We need something to close the gap where a servo motor's shaft leaves its flange. The motor runs at up to 4,000 rpm among paper dust and must reach IP54; a sealed, greased-for-life ball bearing stands behind this part as the second barrier.

All lengths run back from the flange face. The steel shaft is 35.01 mm in diameter here. Its shoulder is at 0, and the customer's hub seats on it and turns with it, so nothing may rub on the hub. The die-cast aluminium flange has a bore of 62 mm from 0.8 to 4.8 mm, then a step down to 60 mm. A circlip turns with the shaft from 5.5 mm on, and the bearing starts at 7 mm.

The part goes in from the front, after the circlip, and must stay put between cold and 100 °C. The bearings carry all shaft loads. Plan for 10,000 pieces a year.

At 4,000 rpm the shaft's surface passes at π x 0.035 x 66.7 = 7.3 m/s. A rubbing lip would wear and add heat, so this is a gap seal. The 35.4 mm bore leaves 0.2 mm all round the shaft. Two lands, each 1.5 mm long, flank a groove 1 mm wide and 38 mm across, which holds grease to catch dust and water.

The outside is 62.06 mm, a 0.06 mm press fit in the flange. Aluminium 6061-T6 grows with the housing and stays tight. A steel ring would lose about 62 x 10⁻⁵ x 80 = 0.05 mm of that fit at 100 °C.

At 4 mm thick, the ring sits against the step with its front 0.8 mm behind the shaft's shoulder, so a seated hub runs clear. It also stays 0.7 mm off the circlip. A 0.5 mm chamfer on the rear edge leads it in.

It is turned from tube, with rim, bore and groove in one chucking: a bore 0.1 mm off centre would halve the gap on one side.

The part in FreeCAD (millimetres):

```python
"""Shaft ring. A gap seal: two close lands round the shaft, with grease in the groove between them.

z = 0 is the ring's front, 0.8 mm behind the flange face; z runs back toward the bearing.
"""

import FreeCAD as App
import Part
from FreeCAD import Vector

CHAMFER = 0.5
RING_D, RING_H, RING_HOLE, RING_TIGHT = 62, 4, 35.4, 0.06
RING_GROOVE = (38, 1)


part = Part.makeCylinder((RING_D + RING_TIGHT) / 2, RING_H)
top_edges = [e for e in part.Edges if abs(e.CenterOfMass.z - RING_H) < 0.001]
part = part.makeChamfer(CHAMFER, top_edges)
part = part.cut(Part.makeCylinder(RING_HOLE / 2, RING_H + 2, Vector(0, 0, -1)))
part = part.cut(Part.makeCylinder(RING_GROOVE[0] / 2, RING_GROOVE[1], Vector(0, 0, (RING_H - RING_GROOVE[1]) / 2)))

result = part
Part.show(result)
```
